Design the front wheel that a rubber track belt runs round on a one-tonne demolition robot. We need 500 a year.

All sizes are from the wheel's centre. The belt wraps at 130 mm radius. Its guide horns stand 19 mm inward in two rows, with 44 mm clear between the rows. The wheel also turns in a 44 mm wide slot in the track frame, and its middle sits in a fork 88 mm wide inside.

It runs on a fixed 25 mm axle, on two 6205 bearings (25 x 52 x 15) with 29 mm between them. A 30 x 52 x 7 shaft seal goes outside each, and its lip runs on a 30 mm sleeve over the axle. The hub holds the grease.

When the drive stalls in reverse, each run of the belt pulls 4.5 kN, so the wheel carries 9.1 kN. Kerbs push it sideways. It lives in wet grit.

The wheel must guide the belt between its horns, carry 9.1 kN with knocks, and keep grit out of two bearings. I cast it in ductile iron, which takes shocks. Turning it from a solid disc 260 mm across and 76 mm thick would cut most of the metal away.

The rim is 36 mm wide, which leaves 4 mm to the horns on each side and the same in the frame's slot. A 12 mm web joins it to a 76 mm hub. At the hub the web sees about 9,100 / (12 × 82) = 9 MPa, so the thickness is there for side knocks and for pouring. Hub and rim taper away from the middle plane, so the pattern draws both ways, and the web's corners are rounded.

Only hub and tread are turned. Each seat is 51.98 mm, tight because the outer rings turn with the wheel, and deep enough for bearing and seal. The 44 mm bore between the seats leaves a shoulder for each bearing and room for grease.

CAD program (build123d, mm):

```python
"""Idler."""

import math
from build123d import *

BELT_INSIDE = 130
WHEEL_RIM, WHEEL_HUB_D, WHEEL_HUB_W, WHEEL_BORE, WHEEL_PLAY = 36, 76, 76, 44, 0.1
BEARING_D = 52
BEARING_GAP = 29
BEARING_SEAT_D = BEARING_D - 0.02  # N7, since the outer ring turns


def sin(angle):
    return math.sin(math.radians(angle))


def tan(angle):
    return math.tan(math.radians(angle))


def rounded_edges(points, closed):
    """Lines through (x, y) or (x, y, corner radius)."""
    spots, ends, arcs = [Vector(*p[:2]) for p in points], [], []
    for k, point in enumerate(points):
        here = spots[k]
        if len(point) < 3 or not point[2]:
            ends.append((here, here))
            arcs.append(None)
            continue
        back, on = (spots[k - 1] - here).normalized(), (spots[(k + 1) % len(spots)] - here).normalized()
        half = math.degrees(math.acos(back.dot(on))) / 2
        ends.append((here + back * (point[2] / tan(half)), here + on * (point[2] / tan(half))))
        crest = here + (back + on).normalized() * (point[2] / sin(half) - point[2])
        arcs.append(Edge.make_three_point_arc(ends[-1][0], crest, ends[-1][1]))
    edges = []
    for k in range(len(points) - (not closed)):
        edges += [arcs[k], Edge.make_line(ends[k][1], ends[(k + 1) % len(points)][0])]
    return [edge for edge in edges if edge]


def facing_up(edges):
    face = Face(Wire(edges))
    return face if face.normal_at().Z > 0 else -face


def outline(*points):
    """A face inside the points (x, y) or (x, y, corner radius)."""
    return facing_up(rounded_edges(points, closed=True))


def spin(*points):
    """Revolves (radius, z) points about the z axis, in the part that is being built."""
    revolve(Plane.XZ * outline(*points), Axis.Z)


def tread(radius):
    return [(radius - WHEEL_PLAY - 2, WHEEL_RIM / 2), (radius - WHEEL_PLAY, WHEEL_RIM / 2 - 2)]


HUB_FACE = WHEEL_HUB_W / 2
BEARING_SEAT = [(WHEEL_BORE / 2, BEARING_GAP / 2), (BEARING_SEAT_D / 2, BEARING_GAP / 2), (BEARING_SEAT_D / 2, HUB_FACE - 0.5), (BEARING_D / 2 + 0.5, HUB_FACE)]
IDLER_WEB = [(WHEEL_HUB_D / 2, HUB_FACE), (WHEEL_HUB_D / 2 + 3, 6, 8), (BELT_INSIDE - 16, 6, 6), (BELT_INSIDE - 14, WHEEL_RIM / 2)]
half = BEARING_SEAT + IDLER_WEB + tread(BELT_INSIDE)

with BuildPart() as part:
    spin(*half, *((r, -z, *corner) for r, z, *corner in reversed(half)))

result = part.part
```
